The front wall of a plastic cart tub, 3 mm thick, must carry a release handle that also lifts the tub. The handle rocks on an 8 mm cross pin whose axis stands 21.5 mm off the wall. Its two arms run from 84 mm outward on either side of the middle, and its grip lies 85 mm in front of the pin and 32 mm above it. It swings 12° up from rest and needs a firm stop at both ends of that swing; at the top, flat heels on its arms press back towards the wall, 22 mm above the pin. Lifting a full tub takes 410 N at the grip. The wall is flat from 27 mm below the pin upward, and 115 mm to each side. Mud and rain reach everything. 60,000 carts a year.

With the handle fully up, the 410 N pull acts 77 mm from the pin, while the handle's heels push back only about 22 mm above it. So the heels press with some 1,400 N, and the pin pulls outward just as hard. The bracket must spread both over thin plastic.

It is one stamping in 4 mm S355, powder coated. Two folded ears hold the pin in 8.5 mm holes, just inside the handle's arms. Above them the base widens into wings, which lie flat on the wall and take the heels. The base's lower edge stops the handle at rest. Six M6 screws hold it.

Each ear is pulled outward with about 700 N while the wing above it is pressed inward, so the sheet works hardest between the two. The slits there end in 2.8 mm radii. They still yield locally on the first full lift, which I accept.

The part in CadQuery (millimetres):

```python
"""Latch bracket. Its back lies on the wall at z = 0, and x runs up the wall from the pin's level.

The lower edge stops the handle at rest; the wings stop its heels when it is pulled.
"""

import cadquery as cq

M6_HOLE = 6.6
PIVOT_H = 21.5
PIVOT_HOLE = 8.5
BRACKET_T, BRACKET_FRONT, BRACKET_REAR, BRACKET_Y, WING_Y, EAR_W = 4, -25, 116, 82, 105, 26  # ears and wings
BRACKET_BOLTS = [(x, s * y) for x, y in ((-11, 62), (38, 66), (102, 66)) for s in (-1, 1)]


def both_sides(half):
    return [*half, *((x, -y) for x, y in reversed(half))]


def channel(length, half, height, t):
    """A U of sheet, its back on z = 0, bent at a radius of one thickness."""
    outer, inner = (
        cq.Workplane("XY", origin=(0, 0, inset))
        .box(length, 2 * (half - inset), height - inset, centered=(True, True, False))
        .edges("|X and <Z")
        .fillet(2 * t - inset)
        for inset in (0, t)
    )
    return outer.cut(inner)


WING_X, BRACKET_NECK, BRACKET_CORNER, EAR_R = EAR_W / 2 + 1.5 * BRACKET_T, BRACKET_Y - 3 * BRACKET_T, 4, EAR_W / 2 - 1
RELIEF_R = 2.8  # rounds the root of the slit between ear and wing

ears = channel(EAR_W, BRACKET_Y, PIVOT_H + EAR_W / 2, BRACKET_T).edges("|Y and >Z").fillet(EAR_R)

base = (
    cq.Workplane("XY")
    .polyline(both_sides([(BRACKET_REAR, WING_Y), (WING_X, WING_Y), (WING_X, BRACKET_NECK), (BRACKET_FRONT, BRACKET_NECK)]))
    .close()
    .extrude(BRACKET_T)
    .edges("|Z")
    .filter(lambda e: abs(e.Center().y) > BRACKET_Y or e.Center().x < 0)
    .fillet(BRACKET_CORNER)
)

bracket = (
    ears.union(base)
    .edges("|Z")
    .filter(lambda e: abs(abs(e.Center().y) - BRACKET_NECK) < 0.01 and abs(e.Center().x) < WING_X + 1)
    .fillet(RELIEF_R)
)
bracket = bracket.cut(cq.Workplane("XY").pushPoints(BRACKET_BOLTS).circle(M6_HOLE / 2).extrude(BRACKET_T))
bracket = bracket.cut(cq.Workplane("XZ").center(0, PIVOT_H).circle(PIVOT_HOLE / 2).extrude(WING_Y, both=True))

result = bracket
```
